- Leads exhaust gas out of a small helicopter's muffler, down and away from the frame.
- Source: a 29 cm³ two-stroke at up to 11,370 rpm.
- Muffler end: a stainless dome, 0.5 mm thick, with a 12.2 mm hole. The hole's axis runs straight out from the dome's centre and points aft, down and outboard: for each millimetre of length it drops 0.735 mm and moves 0.25 mm away from the frame.
- The dome's outer face lies 26 mm from that centre along the axis. The centre stands 166 mm above the ground.
- The mouth must stay at least 60 mm above the ground.
- Hot gas, salt air, engine vibration.
- 30 a year.

A straight hole that already points the right way needs only a straight pipe. I saw it from thin 304 tube, 12 mm outside with a 0.6 mm wall. The dome is 0.5 mm of like steel, so the two melt evenly under a TIG torch and resist rust alike.

The tube is 88 mm long. Set 20 mm from the dome's centre, it stands about 6 mm inside the shell and 82 mm outside. The middle of its mouth is then 108 mm from the centre and 166 − 0.735 × 108 = 87 mm above the ground; its lower edge is about 4 mm lower.

Both ends are cut square. The 10.8 mm bore throttles the engine somewhat, and how much power that costs has to be measured.

The part in build123d (millimetres):

```python
"""Outlet. z runs along the pipe from its inner end, which stands 20 mm from the dome's centre."""

import math
from build123d import *

OUTLET_D = 12
OUTLET_LENGTH = 88


def outline(corners, radius=0):
    """A face through corners (x, y) or (x, y, radius)."""
    points, bends = [Vector(c[0], c[1]) for c in corners], []
    for k, b in enumerate(points):
        r = corners[k][2] if len(corners[k]) > 2 else radius
        u, v = (points[k - 1] - b).normalized(), (points[(k + 1) % len(points)] - b).normalized()
        half = math.radians(u.get_angle(v)) / 2
        bends.append((b + u * (r / math.tan(half)), b + (u + v).normalized() * (r / math.sin(half) - r), b + v * (r / math.tan(half))) if r else (b,))
    edges = []
    for bend, following in zip(bends, bends[1:] + bends[:1]):
        if len(bend) > 1:
            edges.append(Edge.make_three_point_arc(*bend))
        if (bend[-1] - following[0]).length > 1e-6:
            edges.append(Edge.make_line(bend[-1], following[0]))
    return Face(Wire(edges))


def turn(profile, edge=0.3, place=Location(), mode=Mode.ADD):
    """Revolves a profile of (diameter, z) or (diameter, z, radius) about z; square outer edges get a chamfer."""
    points = [Vector(p[0] / 2, p[1]) for p in profile]
    hand = math.copysign(1, sum(a.cross(b).Z for a, b in zip(points, points[1:] + points[:1])))
    corners = []
    for k, b in enumerate(points):
        u, v = points[k - 1] - b, points[(k + 1) % len(points)] - b
        if edge and b.X and len(profile[k]) == 2 and abs(u.dot(v)) < 1e-6 and v.cross(u).Z * hand > 0 and min(u.length, v.length) > 2.9 * edge:
            corners += [tuple(b + w.normalized() * edge)[:2] for w in (u, v)]
        else:
            corners.append((b.X, b.Y, *profile[k][2:]))
    add(place * Solid.revolve(Plane.XZ * outline(corners), 360, Axis.Z), mode=mode)


def tube(outer, inner, z0, z1, edge=0):
    turn([(inner, z0), (outer, z0), (outer, z1), (inner, z1)], edge)


with BuildPart() as part:
    tube(OUTLET_D, OUTLET_D - 1.2, 0, OUTLET_LENGTH)

result = part.part
```
